A motor's front ball bearing has to stay put in its aluminium hub, also when the hub is hot and has grown away from it. Your part clamps the outer ring from behind.

Datum is the rear face of that ring. The ring is 80 mm outside and its face is solid down to 68 mm diameter; inside that is the bearing's seal, which must not be touched. The hub's face lies 0.15 mm in front of the datum, is about 90 mm across, and has four M5 threads on a 98 mm circle at 90° in small bosses. A 47 mm shaft shoulder turns in the middle. Winding heads begin 12.7 mm behind the datum. No steady axial load on your part; dry inside, up to about 100 °C. 3,000 a year.

An aluminium hub grows by about 0.05 mm more than an 80 mm steel ring over 60 K, so a light press fit lets go when hot. The clamp then has to stop the ring from turning.

A flat plate is enough. I cut it by laser from 4 mm S235, tumble off the edges and zinc it. A stamping die wouldn't pay at 3,000 a year.

The bore is 70 mm. It bears on the outer ring over about 4 mm, inside the ring's rounded edge, stays 1 mm clear of the seal's edge, and leaves the 47 mm shoulder free by 11.5 mm all round. The body is 92 mm across, and four ears of 7.5 mm radius reach out to the screws, which pass through 5.5 mm holes. The ring stands 0.15 mm proud of the hub, so the screws press the plate on the bearing first. With M5 heads, the whole stands 9 mm high, short of the windings.

The model, in CadQuery:

```python
"""Bearing retainer."""

from math import cos, radians, sin
import cadquery as cq

CLEARANCE = {2.5: 2.9, 3: 3.4, 4: 4.5, 5: 5.5, 6: 6.6}
HUB_PCD = 98
HUB_M = 5
RETAINER_T, RETAINER_BORE, RETAINER_D, RETAINER_EAR_R = 4, 70, 92, 7.5


def polar(r, angle):
    return r * cos(radians(angle)), r * sin(radians(angle))


def ring_of(r, count, start=0):
    return [polar(r, start + 360 * k / count) for k in range(count)]


HUB_HOLES = ring_of(HUB_PCD / 2, 4)


def retainer_face():
    return (
        cq.Sketch()
        .circle(RETAINER_D / 2)
        .push(HUB_HOLES)
        .circle(RETAINER_EAR_R)
        .reset()
        .clean()
        .vertices()
        .filter(lambda v: abs(v.Center().Length - RETAINER_D / 2) < 0.01)
        .fillet(4)
        .reset()
        .circle(RETAINER_BORE / 2, mode="s")
        .push(HUB_HOLES)
        .circle(CLEARANCE[HUB_M] / 2, mode="s")
        .reset()
    )


retainer = cq.Workplane("XY").placeSketch(retainer_face()).extrude(RETAINER_T)

result = retainer
```
